- This arbor carries a crown wheel that turns a clock's drive upwards to the escapement. Speed: 80 turns an hour.
- Datum: inner face of the front plate; its outer face is at -2.5 mm. Back plate: inner face at 28 mm, outer face at 30.5. Pivot holes 1.0 mm in both.
- Driving wheel: 72 teeth, module 0.3, 20 degree involute, shift -0.4, axis 12.15 mm away, teeth from 19.7 to 20.7 mm. Ratio 8 to 1.
- The crown wheel has a 2.00 mm bore, gripping from 10.3 to 13.0 mm. It goes on from the front; its teeth face forward, so the mesh pushes the arbor back.
- An adjusting screw behind the back plate meets the arbor's end at 30.5 mm and sets the depth of that mesh.
- Torque up to 0.07 N mm. Very little is left to lose in friction.
- Yearly need: 300.

With 0.07 N mm to pass on, the pivots must be thin, hard and smooth. I make arbor and pinion in one from C45, hobbed and hardened, with 0.96 mm ground pivots and polished leaves.

The rear pivot is the unusual end. It runs right through the plate to 30.5 mm, so the adjusting screw bears on its tip and takes the backward push on a small radius instead of on a shoulder. The shoulders at 0.1 and 27.9 mm leave 0.1 mm at each plate for that adjustment.

Nine leaves give the ratio. With a shift of +0.4 they are 3.45 mm across, and run from 19.3 to 23.5 mm to cover the driving wheel. Their roots are 2.19 mm, well above the 1.6 mm arbor, so the hob clears it.

The crown wheel presses onto a 2.02 mm seat, up to a 2.6 mm collar at 13.0 mm that fixes where its teeth stand.

The part in CadQuery (millimetres):

```python
"""Contrate arbor. z runs toward the back plate; z = 0 lies 12 mm behind the front plate's inner face."""

from math import acos, cos, degrees, pi, radians, sin, tan
import cadquery as cq

SNUG = 0.02
FREE = 0.04


def polar(r, angle):
    return r * cos(radians(angle)), r * sin(radians(angle))


FRONT_OUT, FRONT_IN, BACK_IN, BACK_OUT = -14.5, -12, 16, 18.5
END_PLAY = 0.2
FRONT, BACK = FRONT_IN + END_PLAY / 2, BACK_IN - END_PLAY / 2  # the arbors' shoulders
FRONT_TIP = FRONT_OUT + 0.2
THIRD = (0.3, 72, 9, 0.4)
BACKLASH = 0.03


def pinion_of(pair):
    """The pinion's module, leaves, shift and outside diameter; few leaves are topped, to keep a land."""
    m, _, z, shift = pair
    return m, z, shift, round(m * (z + min(2 + 2 * shift, 2.5)), 2)


CONTRATE_X = -3.5
CONTRATE_H = 2.6
CONTRATE_WEB = 0.8
CONTRATE_L = 4.5
FINE_HOLE = 1  # for the light pivots
FINE = FINE_HOLE - FREE
SLIM, SEAT, COLLAR = 1.6, 2 + SNUG, 2.6
PINION_LOW, PINION_HIGH = 7.3, 11.5


def shaft(start, *steps, edge=0.1):
    """A stepped shaft from z = start: each step is a diameter and the z where it ends."""
    ends = [start] + [z for _, z in steps]
    points = [(d / 2, z) for k, (d, _) in enumerate(steps) for z in ends[k:k + 2]]
    (r0, z0), (r1, z1) = points[0], points[-1]
    profile = [(0, z0), (r0 - edge, z0), (r0, z0 + edge), *points[1:-1], (r1, z1 - edge), (r1 - edge, z1), (0, z1)]
    return cq.Workplane("XZ").polyline(profile).close().revolve(360, (0, 0, 0), (0, 1, 0))


def gear(m, z, shift, outside, low, high, pressure=20):
    """An involute gear from z = low to high, with a tooth on +x."""
    pitch, alpha = m * z / 2, radians(pressure)
    base, root, tip = pitch * cos(alpha), pitch - m * (1.25 - shift), outside / 2
    thick = m * (pi / 2 + 2 * shift * tan(alpha)) - BACKLASH

    def flank(r, side, k):
        roll = acos(min(base / r, 1))
        half = degrees(thick / (2 * pitch) + tan(alpha) - alpha - tan(roll) + roll)
        return polar(r, side * half + 360 * k / z)

    start = max(base, root)
    middle = (start + tip) / 2
    wp = cq.Workplane("XY", origin=(0, 0, low)).moveTo(*flank(root, -1, 0))
    for k in range(z):
        if k:
            wp = wp.lineTo(*flank(root, -1, k))
        if start > root:
            wp = wp.lineTo(*flank(start, -1, k))
        wp = (
            wp.spline([flank(middle, -1, k), flank(tip, -1, k)], includeCurrent=True)
            .lineTo(*flank(tip, 1, k))
            .spline([flank(middle, 1, k), flank(start, 1, k)], includeCurrent=True)
        )
        if start > root:
            wp = wp.lineTo(*flank(root, 1, k))
    return wp.close().extrude(high - low)


CONTRATE_ARBOR = (FRONT_TIP, (FINE, FRONT), (SLIM, CONTRATE_X + CONTRATE_H - CONTRATE_WEB), (SEAT, CONTRATE_X + CONTRATE_L), (COLLAR, CONTRATE_X + CONTRATE_L + 0.6),
                  (SLIM, BACK), (FINE, BACK_OUT))

result = shaft(*CONTRATE_ARBOR).union(gear(*pinion_of(THIRD), PINION_LOW, PINION_HIGH))
```
